A carousel with 25 reagent dispensers turns above the slides of a staining instrument. Its spindle is your part. Heights are in mm from the underside of the deck, along the vertical axis.

- Below: two 6001 bearings (bore 12), at 0 to -8 and -16 to -24. Another carousel's cover turns at -29.8.
- Belt pulley: bore 15, from 6 to 22, held by a set screw.
- Drive disc: 3 thick, bore 12, underside at 28. It must fit at one angle only, because the machine counts positions from it.
- Tray hub: 50 across, standing on the disc, with a bore of 12.2 and 9 deep. Pockets in its underside, 8.5 wide and 5 deep, clear the heads of the disc's screws. Users lift it off and drop it back on.

A hand on the disc's rim gives 30 N at 99 mm radius. The motor turns the spindle with up to 1.3 N m. Reagents may drip on it. Make 250 a year.

One turned piece locates bearings, pulley, disc and tray, so they all run true to one axis. It is stainless 303, which cuts well and needs no coat on its fits, only passivating.

The journal is 12.007 mm, a light press fit for the inner rings. Above it a 14.98 mm neck takes the pulley, and its step is the shoulder for the upper bearing. A circlip groove follows just past the lower bearing. The spindle ends 27 mm below the datum, nearly 3 mm clear of the cover under it.

The disc lies on a 37 mm flange, 6 mm thick, with three tapped M4 holes at 0, 110 and 230 degrees. The gaps of 110, 120 and 130 degrees all differ, so the disc fits at one angle and one way up only. With the third hole at 220, the holes would lie evenly about the one at 110 degrees; the flat disc would fit turned over too, and the machine would count from the wrong place. At 230, a disc turned over has at least one hole 1.2 mm off its thread, and its 4.5 mm holes give only 0.25 mm. The designers of disc and hub are asked to move the disc's hole and the hub's pocket from 220 to 230 degrees as well. An 11.9 mm boss goes through the disc and stands 6 mm above it to centre the tray hub; its chamfer helps the user find the bore.

The hand's 3 N m on the 12 mm journal gives 3,000 / 170 mm³ = 18 MPa.

The model, in CadQuery:

```python
"""Reagent spindle. z = 0 is the flange's top, 28 mm above the underside of the deck."""

import math

import cadquery as cq

PULLEY_H = 16
PULLEY_GAP = 6
HOUSING_H = 24
FLANGE_H = 6
BORE = 12
JOURNAL, NECK, SLIP, END_PLAY = BORE + 0.007, 15, 0.02, 0.4  # k6: only the inner rings are pressed; the pulley slides on
SPINDLE_SCREWS = [
    (14 * math.cos(math.radians(a)), 14 * math.sin(math.radians(a))) for a in (0, 110, 230)
]  # three different gaps, so that the disc fits at one angle and one way up only


def lathe(*outline):
    """A body of revolution about z from its outline (diameter, z)."""
    return (
        cq.Workplane("XZ")
        .polyline([(d / 2, z) for d, z in outline])
        .close()
        .revolve(360, (0, 0, 0), (0, 1, 0))
    )


boss = 9
neck = PULLEY_H + PULLEY_GAP
tail = 1.6

shoulder, end = -FLANGE_H - neck, BORE - SLIP
groove = shoulder - HOUSING_H - END_PLAY - 1

piece = lathe(
    (0, boss),
    (BORE - 2.1, boss),
    (BORE - 0.1, boss - 1),
    (BORE - 0.1, 0),
    (36, 0),
    (37, -0.5),
    (37, 0.5 - FLANGE_H),
    (36, -FLANGE_H),
    (NECK - SLIP, -FLANGE_H),
    (NECK - SLIP, shoulder),
    (JOURNAL, shoulder),
    (JOURNAL, groove + 1.1),
    (11.5, groove + 1.1),  # DIN 471
    (11.5, groove),
    (end, groove),
    (end, groove - tail + 0.5),
    (BORE - 1, groove - tail),
    (0, groove - tail),
)
screw_holes = cq.Workplane("XY").pushPoints(SPINDLE_SCREWS).circle(4 / 2).extrude(FLANGE_H, both=True)

result = piece.cut(screw_holes)
```
